A model aircraft's rudder is an open frame 240 mm high, and its left side needs a light, taut face. The face starts 4.7 mm aft of the hinge line on a spar and slopes inward at 3.2° to a trailing strip that ends 122 mm aft; four ribs, 79.3 mm apart, cross between them. A control horn's blade, 2 mm thick, stands out through this face, its middle 42 mm above the rudder's foot, and passes through it from 7.8 to 30 mm aft of the hinge line; outside, it leans forward over the front edge. It grows from a block 12 mm wide, which fills the frame from the spar to 40 mm aft and backs the face there. The rudder flies at up to 24 m/s and sits about a metre behind the balance point. Two a year.

A face that only has to carry air pressure to a frame can be film. I use 0.1 mm polyester, about 4 g here; 0.6 mm plywood would weigh about 12 g, and that far aft the difference needs balancing in the nose. Heat shrinks the film tight after gluing.

The piece is a rectangle, 240 mm high and 117.5 mm wide. The width is measured along the slope, 117.3 mm divided by the cosine of 3.2°, so that it ends exactly at the trailing strip.

The horn needs a slot 2.6 mm wide, 0.3 mm clear on each side of the blade. It is 26.3 mm long and open at the front edge, so the film slides on past a horn that is already glued in. A closed slot would have to be threaded over the blade. Round the slot the film is glued to the horn's block, 4.7 mm wide on each side, so shrinking doesn't pull the slot open. The laser cuts outline and slot together from flat sheet.

The part in build123d (millimetres):

```python
"""Rudder left covering, flat.

x = 0 is its front edge, 4.7 aft of the hinge line, and -x runs aft. y runs up from mid-height, so the rudder's foot is at y = -120.
"""

import math
from collections import namedtuple
from build123d import *

GLUE = 0.1  # bond line
PLAY = 0.3  # room on each side of the horn's blade
HINGE_GAP = 1.7
BEVEL = 3
HORN_BLADE = 2
HORN_FOOT = 30
BUTTON_X = -27
FILM = 0.1  # polyester covering, glued to the closed frame and shrunk taut
FILM_IN = FILM + GLUE
EDGE_STICK = (25, 2)
FIN_T = 15
FIN_TOP = 260
RUDDER_FOOT = 20
RUDDER_HORN_Z = 62


def cos(angle):
    return math.cos(math.radians(angle))


def window(u, v, radius=0, mode=Mode.SUBTRACT):
    """A rectangle between pairs of coordinates, in the open sketch."""
    with Locations((sum(u) / 2, sum(v) / 2)):
        if radius:
            RectangleRounded(abs(u[1] - u[0]), abs(v[1] - v[0]), radius, mode=mode)
        else:
            Rectangle(abs(u[1] - u[0]), abs(v[1] - v[0]), mode=mode)


def both(half):
    return -half, half


def panel(width, span, thickness, slot=False, hole=None, horn_y=0):
    """The flat skin of a control surface, from its front edge at x = 0, with the horn's slot; the round hole is for the opposite skin and is not cut here."""
    with BuildPart() as skin:
        with BuildSketch():
            window((-width, 0), both(span / 2), mode=Mode.ADD)
            if slot:
                window((HINGE_GAP + BEVEL - HORN_FOOT - 1, 1), (horn_y - HORN_BLADE / 2 - PLAY, horn_y + HORN_BLADE / 2 + PLAY))
            if hole:
                with Locations((hole, horn_y)):
                    Circle(1.25, mode=Mode.SUBTRACT)
        extrude(amount=thickness)
    return skin.part


RUDDER_Z = (RUDDER_FOOT + FIN_TOP) / 2
Surface = namedtuple("Surface", "chord span half horn horn_y hinges ribs")
RUDDER = Surface(122, FIN_TOP - RUDDER_FOOT, FIN_T / 2 + FILM_IN, 22, RUDDER_HORN_Z - RUDDER_Z, (-100, 0, 100), 4)


def taper(surface):
    return math.degrees(math.atan((surface.half - FILM_IN - EDGE_STICK[1] / 2) / (surface.chord - HINGE_GAP - BEVEL)))


BUTTON_RUN = BUTTON_X + HINGE_GAP + BEVEL
surface = RUDDER
side = -1

width = (surface.chord - HINGE_GAP - BEVEL) / cos(taper(surface))

result = panel(width, surface.span, FILM, slot=side < 0, hole=BUTTON_RUN if side > 0 else None, horn_y=surface.horn_y)
```
